- Joins a small motor to a mount that is an open tube.
- Datum: the motor's axis at the mount's front face.
- Mount: 17.6 mm bore. Four posts, 3.8 mm thick with 1.45 mm pilot holes, stand 10.6 mm to each side and 6.7 mm above and below the axis.
- Motor: 18.6 mm across, 9 g, four M2 threads on a 9 mm circle, at 45 degrees to the vertical. Its screws go in from behind. Its 2 mm shaft ends 0.3 mm inside its back face and carries a clip 3.4 mm across.
- Three wires, each 1.3 mm thick and 1.4 mm apart, leave the motor 7.2 mm below the axis and run straight back into the bore.
- The screws into the posts, 1.7 mm thick with 3.2 mm heads, must be reachable with the motor fitted.
- Thrust 1.4 N, peak torque 0.025 N m, outdoors.
- Two per airplane: 20,000 a year.

The motor's threads lie over the open bore and the posts lie outside it, so something flat has to bridge the two. I stamp it from 1.5 mm aluminium sheet, which is light and carries heat away from the motor. At 20,000 a year a progressive die suits it.

Four arms reach the posts, which makes it about 27 x 19 mm. The 2 mm holes at their ends lie 12.5 mm from the axis, so a screwdriver passes the motor's rim. There is 1.5 mm of metal beyond each hole. Peak torque puts only 0.025 / 0.0125 / 4 = 0.5 N on each screw.

Between the arms the edge draws in to about 5.6 mm from the axis, above and below. The wires' near side is at 6.55 mm, so they pass without touching. Because it is the same above and below, it cannot be fitted upside down. The motor's holes are 2.2 mm, and a 3.6 mm hole lies over the shaft's end.

CAD program (OpenSCAD, mm):

```openscad
// Motor cross. It lies on the mount's front face at z = 0. Z points forward and Y up, so POST_Z is laid off along Y.

$fn = 96;
eps = 0.01;

POST_X = 10.6;
POST_Z = 6.7;
CROSS_T = 1.5;
CROSS_TIP_R = 2.5;
CROSS_WAIST = [7, 5.4];
CROSS_BORE = 3.6;
CROSS_HOLE = 2;
M2_CLEAR = 2.2;
MOTOR_PCD = 9;
POSTS = [for (a = [-1, 1], b = [-1, 1]) [a * POST_X, b * POST_Z]];
MOTOR_HOLES = [for (a = [-1, 1], b = [-1, 1]) [a, b] * MOTOR_PCD / sqrt(8)];

function unit(v) = v / norm(v);
function round_2(x) = round(x * 100) / 100;

// The corners of the cross, each with its radius. The motor's wires pass its lower waist.
function cross_outline() =
    let (
        along = unit([POST_X, POST_Z]),
        tip = [POST_X, POST_Z] + along * CROSS_TIP_R,
        across = [-along[1], along[0]] * (CROSS_TIP_R - 0.2),
        arm = [for (p = [tip - across, tip + across])
            [round_2(p[0]), round_2(p[1]), CROSS_TIP_R - 0.3]],
        upper = [
            [CROSS_WAIST[0], 0, 2],
            arm[0],
            arm[1],
            [0, CROSS_WAIST[1], 3],
            [-arm[1][0], arm[1][1], arm[1][2]],
            [-arm[0][0], arm[0][1], arm[0][2]]
        ]
    )
    concat(upper, [for (c = upper) [-c[0], -c[1], c[2]]]);

// Arc that rounds corner p, on the way from point a to point b.
function corner_arc(a, p, b, r, steps = 32) =
    let (
        d1 = unit(p - a),
        d2 = unit(b - p),
        turn = atan2(d1[0] * d2[1] - d1[1] * d2[0], d1 * d2),
        side = sign(turn),
        centre = p - d1 * r * tan(abs(turn) / 2) + [-d1[1], d1[0]] * side * r,
        start = atan2(d1[1], d1[0]) - 90 * side
    )
    [for (k = [0 : steps])
        let (angle = start + turn * k / steps)
        centre + r * [cos(angle), sin(angle)]];

module rounded_polygon(corners) {
    n = len(corners);
    points = [for (c = corners) [c[0], c[1]]];
    polygon([for (i = [0 : n - 1])
        each corner_arc(points[(i + n - 1) % n], points[i], points[(i + 1) % n], corners[i][2])]);
}

module hole(d) {
    translate([0, 0, -eps])
        cylinder(d = d, h = CROSS_T + 2 * eps);
}

difference() {
    linear_extrude(height = CROSS_T)
        rounded_polygon(cross_outline());
    hole(CROSS_BORE);
    for (p = MOTOR_HOLES)
        translate(p) hole(M2_CLEAR);
    for (p = POSTS)
        translate(p) hole(CROSS_HOLE);
}
```
